Design the outer side of a hollow, triangular swing arm that carries a floor wheel of a transport cart. The datum is the pivot axis. A leg of 30 × 30 mm tube runs with its axis 137 mm above the pivot, to a wheel axle 302 mm ahead. Both are measured with the leg level; when the wheel stands on the floor, the leg slopes down to it by 40°. The pivot turns in a boss of 30 mm diameter, whose outer end lies 1 mm inside the plane of the leg's outer face; a thrust shim of 28 mm diameter runs on that end and must stay free. A strip closes the arm's rear, starting 14 mm behind the pivot and leaning back by 5°. The wheel brings 0.8 kN upward, and 1.1 kN along the floor when it strikes a sill. The arm is exposed to rain and knocks; 600 are needed a year.

The part has to join two things that don't lie in one plane. A flat sheet on the leg's outer face would pass 1 mm outside the boss and couldn't be welded round it. So the sheet has a joggle: between 70 and 88 mm above the pivot it steps inward by 4 mm. With 3 mm sheet, its lower part then ends flush with the boss. A weld bead there would stand proud and reach under the shim, whose rim lies only 1 mm inside the joint, so the weld must be ground flush with the boss's end for the shim to stay free.

Mild steel S235 suits laser cutting, the two shallow bends and welding. The welded arm is painted against rust. The outline is a triangle: it follows the leg for some 207 mm, comes down along the rear strip, and narrows to the boss, where a 30.2 mm cut-out locates it. Welded to leg, strip and boss, it makes the arm a channel, open only along its sloping front edge, which resists the twist from a wheel that strikes on one side better than a single plate. The joggle also stiffens the broad sheet.

The model, in build123d:

```python
"""Far arm plate."""

from functools import cache
from math import radians, tan
from build123d import *

SIDES = (-1, 1)  # near and far side of the cart
leg_z = 137
square_30 = (30, 30, 2)  # tube: across, high, wall
arm_plate_t, arm_plate_x, arm_back_x, arm_back_lean = 3, -180, 14, 5
arm_crease_z, arm_crease_step = (70, 88), 4
arm_boss_d = 30
Z = Vector(0, 0, 1)


def outline(*corners):
    """A face through corners (x, y), or (x, y, radius) where it is rounded."""
    face = Face(Wire.make_polygon([c[:2] for c in corners]))
    face = face if face.normal_at().Z > 0 else -face
    for x, y, r in (c for c in corners if len(c) > 2):
        face = face.fillet_2d(r, [face.vertices().sort_by_distance((x, y, 0))[0]])
    return face


def folded(t, r, *points):
    """The section of sheet t thick whose middle runs through points, bent at an inside radius r."""
    flanks = []
    for side in SIDES:
        ways = [(Vector(b) - Vector(a)).normalized() for a, b in zip(points, points[1:])]
        flank = [tuple(Vector(points[0]) + Z.cross(ways[0]) * side * t / 2)[:2]]
        for p, a, b in zip(points[1:], ways, ways[1:]):
            corner = Vector(p) + Z.cross(a + b) / (1 + a.dot(b)) * side * t / 2
            flank.append((corner.X, corner.Y, r if a.cross(b).Z * side > 0 else r + t))
        flanks.append([*flank, tuple(Vector(points[-1]) + Z.cross(ways[-1]) * side * t / 2)[:2]])
    return outline(*flanks[0], *reversed(flanks[1]))


arm_top = leg_z + square_30[1] / 2


def arm_back(z):
    return arm_back_x + z * tan(radians(arm_back_lean))


def arm_triangle():
    with BuildSketch() as side:
        add(outline((9, 9), (arm_back(9), 9), (arm_back(arm_top), arm_top), (arm_plate_x, arm_top), (arm_plate_x, arm_top - square_30[1]), (-7, -10)))
        Circle(arm_boss_d / 2 + 0.1, mode=Mode.SUBTRACT)
    return side.sketch


def arm_outer_plate(side):
    """The triangle, with a shallow joggle along the leg."""
    y, step = side * arm_plate_t / 2, side * arm_crease_step
    with BuildPart() as part:
        extrude(Plane.YZ * folded(arm_plate_t, arm_plate_t, (y - step, -20), (y - step, arm_crease_z[0]), (y, arm_crease_z[1]), (y, arm_top)), 200, both=True)
        extrude(Plane.XZ * arm_triangle(), 20, both=True, mode=Mode.INTERSECT)
    return part.part


@cache
def make_far_arm_plate():
    return arm_outer_plate(1)


result = make_far_arm_plate()
```
